Fitters lock a transformer's removable end with two M4 x 0.7 steel screws and need a nut that they can turn with their fingers, with no tool.

The nut's seat is the datum: a flat plastic face with a 4.3 mm hole. The screw stands 6.8 mm out of it. Its thread starts 0.2 mm below the face, and the run-out can reach 0.7 mm above it; the nut must still seat fully. A raised border passes 6.5 mm from the axis, and bosses nearby stand 9.4 mm above the seat, which the nut must not exceed. Finger torque is up to 0.5 N m.

It is used indoors, in dry air, and handled often. Make it for 40,000 pieces a year.

Standard M4 knobs are about 16 mm across and would foul the border, so this is a special part. It is turned from C360 brass bar, which cuts freely, takes a clean knurl and does not seize on a steel screw. It is nickel plated.

The diameter of 11.5 mm is close to the most that the border allows and leaves 0.75 mm beside it. A height of 6 mm gives the fingers a grip and stays below the bosses.

The bore is countersunk by 0.7 mm at the seat, so the nut passes the screw's run-out and sits flat. A recess in the top, 6.5 mm wide and 1.5 mm deep, leaves 3.8 mm of full thread, just over five turns. The outer edges are chamfered by 0.5 mm.

CAD program (CadQuery, mm):

```python
"""Thumb nut."""

import cadquery as cq

THREAD = 4
NUT_SINK = 0.7  # clears the screw's thread run-out, so that the nut seats fully
KNOB_D, KNOB_H, KNOB_EDGE, RECESS_D, RECESS_H = 11.5, 6, 0.5, 6.5, 1.5  # the fine knurls are drawn smooth

nut = (
    cq.Workplane("XY")
    .circle(KNOB_D / 2)
    .extrude(KNOB_H)  # knurled
    .edges("%CIRCLE")
    .chamfer(KNOB_EDGE)
    .faces(">Z")
    .workplane()
    .cboreHole(THREAD, RECESS_D, RECESS_H)
    .faces("<Z")
    .edges(cq.selectors.RadiusNthSelector(0))
    .chamfer(NUT_SINK)
)

result = nut
```
